- Closes a small gearbox in a toy and carries the sensor that reads its output shaft.
- Datum: shaft axis at x = y = 0; the case's rim at z = 0.
- Case outline: a belt round radius 14.6 at the origin and radius 4.2 at (28.65, 8), (28.65, 32), (-13.05, 32), (-13.05, -9.4). Screws 2 x 8 at the first, third and fourth of these corners, each in a spigot 3.75 across and 1.2 high.
- Shaft: shoulder at z = 8.85, then a 4 mm stub to z = 15.6.
- Gear pin, 2 mm, at (-7.45, 12.9), ends at z = 7.35; gear's top at z = 1.5.
- Motor along x at y = 22.4, z = 0: face x = 6.05, 25 long, nose 6.15, rear boss 10, flats at z = ±7.55. A 2 mm foam pad, glued inside the lid, presses on the upper flat and keeps the motor from rocking.
- Sensor board: underside z = 12, screws 2 x 5 at (2.2, 14.1) and (-8.2, 20.9), in 2.4 mm holes, so that the board floats until the stub has centred the sensor. The sensor may carry no side load.
- Shaft torque up to 0.4 N m. Hair outside.
- 20,000 a year.

The lid goes on blind, over a pin and a stub that must both find their holes. I mould it in ABS as a tub with 1.6 mm walls, and give the pin's 2.1 mm hole a 0.6 mm funnel. The pin only slips in here, so the lid comes off again.

To spare the sensor, the stub runs in a 4.15 mm bore, 3 mm long through the floor and a short boss outside. The lid bears the shaft; the sensor only follows it.

The board stands on two 4.4 mm posts that reach z = 12. They continue inside the lid, which gives the small screws 4.8 mm of depth without breaking through.

The case screws sit in wells, with their heads 3.5 mm above the joint, so 8 mm screws reach well into the case. Sockets of 3.9 mm take its spigots. Half-round seats close over the motor's nose and rear boss.

CAD program (CadQuery, mm):

```python
"""Tail gear lid."""

import math
import cadquery as cq

DRAFT, SHELL_DRAFT = 0.6, 1
WALL = 2
RIB = 1.3
PLAY, FIT = 0.1, 0.15               # on each side of a running fit; across a fit that only slips together
BIG, SMALL = 2.6, 2.0               # thread-forming screws
PILOT, CLEAR, BOSS = {BIG: 2.1, SMALL: 1.6}, {BIG: 2.9, SMALL: 2.3}, {BIG: 5.5, SMALL: 4.4}
WELL, WELL_BOSS = {BIG: 5.4, SMALL: 4.2}, {BIG: 8.2, SMALL: 6.6}            # the counterbore for a head, and the boss round it
HEAD_SEAT = 3.5
SPIGOT = 1.2
LEAD_IN, FUNNEL = 0.3, 0.6          # chamfers: at bores and spigots; where a piece has to find its way unseen
MODULE = 0.5
PINION_TEETH, WORM_WHEEL_TEETH, OUTPUT_TEETH = 12, 28, 48                   # 28 x 48 / 12 = 112 : 1
WORM_D = 5
WORM_AHEAD = 13.5
MOTOR_LENGTH = 25
MOTOR_NOSE = (6.15, 1.7)
MOTOR_TAIL = (10, 2.3)
CASE_ROOM, CASE_WALL, CASE_CORNER, CASE_EDGE = 9, 1.6, 4.2, 1.2
CASE_HALF = CASE_ROOM + CASE_WALL
PIN_LENGTH = 18
PIN_FOOT = -8.6
PIN_BOSS = 4.4
END_PLAY = 0.15
PIN_GRIP, PIN_HOLE = 4, 2.1         # pressed at least this deep into the case; they slip into the lid
WORM_WHEEL_Z = (-1.5, 1.5, 6.5)     # underside, top of the wheel, top of the pinion; here it lies the other way up, so the levels change sign
SHAFT_END = 20
STUB_D = 4
SENSOR_Z = 12
SENSOR_SCREWS = [(-13.5, 4.6), (-22, -4.4)]
SENSOR_PILOT = 4.8
TAIL_SENSOR_TURN = -80


def polar(radius, degrees, about=(0, 0)):
    return about[0] + radius * math.cos(math.radians(degrees)), about[1] + radius * math.sin(math.radians(degrees))


MESH_IN = 0.1                       # the pins stand this much closer, since the load pushes the gears apart by their play
OUTPUT_CENTRES = MODULE * (OUTPUT_TEETH + PINION_TEETH) / 2 - MESH_IN
WORM_CENTRES = (MODULE * WORM_WHEEL_TEETH + WORM_D) / 2
TAIL_WAY = 120
TAIL_FIRST = polar(OUTPUT_CENTRES, TAIL_WAY)
OUTPUT_BAY = 14.6
WORM_WHEEL_BAY = 9.8
MOTOR_BAY = 13.8
MOTOR_END = WORM_AHEAD + MOTOR_LENGTH + 2 * PLAY + CASE_WALL
TAIL_RIGHT = TAIL_FIRST[0] + MOTOR_END - CASE_CORNER
TAIL_LEFT = TAIL_FIRST[0] - WORM_WHEEL_BAY + CASE_CORNER
TAIL_TOP = TAIL_FIRST[1] + WORM_CENTRES + MOTOR_BAY - CASE_CORNER
TAIL_CASE_SCREWS = [(TAIL_RIGHT, 8), (TAIL_LEFT, TAIL_TOP), (TAIL_LEFT, CASE_CORNER - OUTPUT_BAY + 1)]
TAIL_CASE = [(0, 0, OUTPUT_BAY), *((*p, CASE_CORNER) for p in (TAIL_CASE_SCREWS[0], (TAIL_RIGHT, TAIL_TOP), *TAIL_CASE_SCREWS[1:]))]


def post(points, d, tip, root, draft=DRAFT):
    """Bosses or core pins along Z, d across at the tip and growing toward the root."""
    length = abs(root - tip)
    cone = cq.Solid.makeCone(d / 2, d / 2 + length * math.tan(math.radians(draft)), length, cq.Vector(0, 0, tip), cq.Vector(0, 0, root - tip))
    return cq.Workplane("XY").newObject([cone.moved(cq.Location(cq.Vector(x, y, 0))) for x, y in points])


def bore(points, d, depth):
    return cq.Workplane("XY").pushPoints(points).circle(d / 2).extrude(depth)


def pilot(points, size, mouth, end):
    """The cored holes for thread-forming screws, which narrow from the mouth."""
    return post(points, PILOT[size] + PLAY - 2 * abs(end - mouth) * math.tan(math.radians(DRAFT)), end, mouth)


def lead_in(points, d, mouth, size=LEAD_IN):
    """The countersinks at the mouths of holes, which run upward."""
    return post(points, d - 2 * PLAY, mouth + size + PLAY, mouth, 45)


def belt(circles, inset=0.0):
    """The outline of a belt laid anticlockwise round the circles (x, y, radius)."""
    ways = [math.degrees(math.atan2(b[1] - a[1], b[0] - a[0]) - math.acos((a[2] - b[2]) / math.dist(a[:2], b[:2]))) for a, b in zip(circles, circles[1:] + circles[:1])]
    arcs = [[polar(r - inset, start + (end - start) % 360 * share, (x, y)) for share in (0, 0.5, 1)] for (x, y, r), start, end in zip(circles, ways[-1:] + ways, ways)]
    outline = cq.Workplane("XY").moveTo(*arcs[0][0]).threePointArc(*arcs[0][1:])
    for start, middle, end in arcs[1:]:
        outline = outline.lineTo(*start).threePointArc(middle, end)
    return outline.close()


def dish(outline, depth, edge):
    """A drafted block on the outline, with its far edge rounded."""
    return outline.extrude(depth, taper=SHELL_DRAFT).faces(">Z").edges().fillet(edge)


screws = TAIL_CASE_SCREWS
low, top = -WORM_WHEEL_Z[2], -WORM_WHEEL_Z[0]
pin_foot = min(PIN_FOOT, low - END_PLAY - PIN_GRIP)                         # the bottom of the pin's seat in the case
motor_x, motor_y = TAIL_FIRST[0] + WORM_AHEAD, TAIL_FIRST[1] + WORM_CENTRES  # the motor's face; the shaft points along -X
dowel = WELL[SMALL] - 3 * PLAY
mounts = [polar(math.hypot(x, y), math.degrees(math.atan2(y, x)) + TAIL_SENSOR_TURN) for x, y in SENSOR_SCREWS]

# A tub with screw bosses and a seat for the pin
lid = (
    dish(belt(TAIL_CASE), CASE_HALF, CASE_EDGE)
    .cut(dish(belt(TAIL_CASE, CASE_WALL), CASE_ROOM, CASE_EDGE / 2))
    .union(post(screws, WELL_BOSS[SMALL], 0, CASE_ROOM))
    .union(post([TAIL_FIRST], PIN_BOSS, top + END_PLAY, CASE_ROOM))
)

# The rib that cradles the motor's nose
y0, y1 = motor_y - MOTOR_NOSE[0], motor_y + MOTOR_BAY - 1
grown = 2 * CASE_ROOM * math.tan(math.radians(DRAFT))
rib = (
    cq.Workplane("XY", origin=(motor_x - PLAY - RIB / 2, (y0 + y1) / 2, 0))
    .rect(RIB, y1 - y0)
    .workplane(offset=CASE_ROOM)
    .rect(RIB + grown, y1 - y0 + grown)
    .loft(ruled=True)
)
lid = lid.union(rib)

# The journal for the shaft
lid = lid.union(post([(0, 0)], STUB_D + 2 * WALL, SENSOR_Z, CASE_HALF))

# Screw holes
lid = (
    lid.cut(bore(screws, dowel, SPIGOT + PLAY))
    .cut(lead_in(screws, dowel, 0))
    .cut(bore(screws, CLEAR[SMALL], HEAD_SEAT))
    .cut(post(screws, WELL[SMALL], HEAD_SEAT, CASE_HALF))
)

# Pin and shaft
lid = (
    lid.cut(post([TAIL_FIRST], PIN_HOLE, pin_foot + PIN_LENGTH + 2 * PLAY, 0))
    .cut(lead_in([TAIL_FIRST], PIN_HOLE, top + END_PLAY, FUNNEL))
    .cut(bore([(0, 0)], STUB_D + FIT, SHAFT_END))                           # less play than the sensor has, so the lid bears the stub
    .cut(lead_in([(0, 0)], STUB_D + FIT, CASE_ROOM))
)

# Motor nose and tail
lid = (
    lid.cut(cq.Workplane("YZ", origin=(motor_x, motor_y, 0)).circle((MOTOR_NOSE[0] + FIT) / 2).extrude(-2))
    .cut(cq.Workplane("YZ", origin=(motor_x + MOTOR_LENGTH, motor_y, 0)).circle((MOTOR_TAIL[0] + FIT) / 2).extrude(3))
)

# Sensor mounts
lid = (
    lid.union(post(mounts, BOSS[SMALL], SENSOR_Z, CASE_ROOM))
    .union(post(mounts, BOSS[SMALL], SENSOR_Z - SENSOR_PILOT - 1, CASE_ROOM))
    .cut(pilot(mounts, SMALL, SENSOR_Z, SENSOR_Z - SENSOR_PILOT))
)

result = lid
```
